Each of the three legs of a music stand is held by a flat steel brace, 10 mm wide, that pivots on the side of an 18 mm round column tube. This part fills the space between them. The brace's back face lies 12 mm from the tube's axis, and a 4 mm rivet runs through brace, part and tube wall, square to that axis. As the legs fold, the brace swings through about 83 degrees, and in use it pulls sideways on the rivet with up to 60 N. The joint must turn smoothly without wearing through the tube's paint. We need 180,000 a year.

A flat brace on a round tube would touch it along one line and rock there. The saddle gives each of them its own shape to bear on: flat toward the brace, hollowed to a 9 mm radius toward the tube.

The hollow also keeps it from turning, so the brace slides on the nylon and the painted tube sees no rubbing. Plain PA6 does this without the glass fibres that would scour the paint.

The given faces set the thickness at 3 mm in the middle, growing to about 4.2 mm at the sides. At 9 mm across, it stays hidden behind the 10 mm brace. The hole is 4.3 mm for the 4 mm rivet.

It is injection moulded, with the mould parted at the flat face and 1 degree of draft on the rim.

The model, in FreeCAD:

```python
"""Saddle. Seats a brace on the round tube; the brace lies on z = 0."""

import math

import FreeCAD as App
import Part
from FreeCAD import Vector

LOWER_D = 18
SADDLE_D, SADDLE_T = 9, 3
LEG_HOLE = 4.3
BRACE_OUT = LOWER_D / 2 + SADDLE_T

foot_r = SADDLE_D / 2 - 2 * SADDLE_T * math.tan(math.radians(1))

tube = Part.makeCylinder(
    LOWER_D / 2, 2 * SADDLE_D, Vector(0, -SADDLE_D, -BRACE_OUT), Vector(0, 1, 0)
)
hole = Part.makeCylinder(LEG_HOLE / 2, 2 * SADDLE_T + 2, Vector(0, 0, -2 * SADDLE_T - 1))

saddle = Part.makeCone(foot_r, SADDLE_D / 2, 2 * SADDLE_T, Vector(0, 0, -2 * SADDLE_T))
saddle = saddle.cut(tube).cut(hole)

result = saddle
Part.show(result)
```
